On the front of a chiller, a bar of five green lamps shows how full the tank is, and a thin facing is wanted that frames the bar and hides the edges of the clear pane over it. The facing is bonded into a recess 0.8 mm deep, where, from the panel's middle and up the slope from its foot, it may take x −97 to −59 and y 55 to 141 mm; the lamps together measure 3.6 x 29.4 mm, centred at x −80.5, y 105, and the pane, 10.2 x 36 mm, lies flush in the recess floor around them. Users wipe the panel with a damp cloth, and 2,500 facings are needed a year.

Nothing here moves or is pressed, so a flat piece of film is enough. I take polyester 0.5 mm thick. In the 0.8 mm recess its surface stays 0.3 mm below the panel's face, where a wiping cloth doesn't catch its edge.

The slot is 4.2 x 30 mm, which leaves 0.3 mm round the row of lamps. The film therefore laps the clear pane by 3 mm on every side. It hides the pane's edge and also holds the pane down in its pocket.

The outline is 29.5 x 82 mm with corners of 2.5 mm radius, since a sharp corner would be the first to peel. More than 12 mm of film remains on either side of the slot, so the piece stays flat while it is handled and bonded.

A steel-rule die cuts outline and slot in one stroke. It costs little, which suits a plain shape at 2,500 a year.

CAD program (build123d, mm):

```python
"""Level film."""

from build123d import *

FILM = 0.5
LEVEL_FILM = (-95, 57, -65.5, 139)
FILM_R = 2.5
LAMP = (3.6, 5.4)
LEVEL_LAMPS = [(-80.5, 105 + 6 * k) for k in range(-2, 3)]


def field(box, radius, grow=0):
    left, bottom, right, top = box
    with BuildSketch() as patch:
        with Locations(((left + right) / 2, (bottom + top) / 2)):
            RectangleRounded(right - left + 2 * grow, top - bottom + 2 * grow, radius + grow)
    return patch.sketch


def level_slot(grow=0.3):
    (x, low), (_, high) = LEVEL_LAMPS[0], LEVEL_LAMPS[-1]
    return field((x - LAMP[0] / 2, low - LAMP[1] / 2, x + LAMP[0] / 2, high + LAMP[1] / 2), 0.1, grow)


with BuildPart() as film:
    with BuildSketch():
        add(field(LEVEL_FILM, FILM_R))
        add(level_slot(), mode=Mode.SUBTRACT)
    extrude(amount=FILM)

result = film.part
```
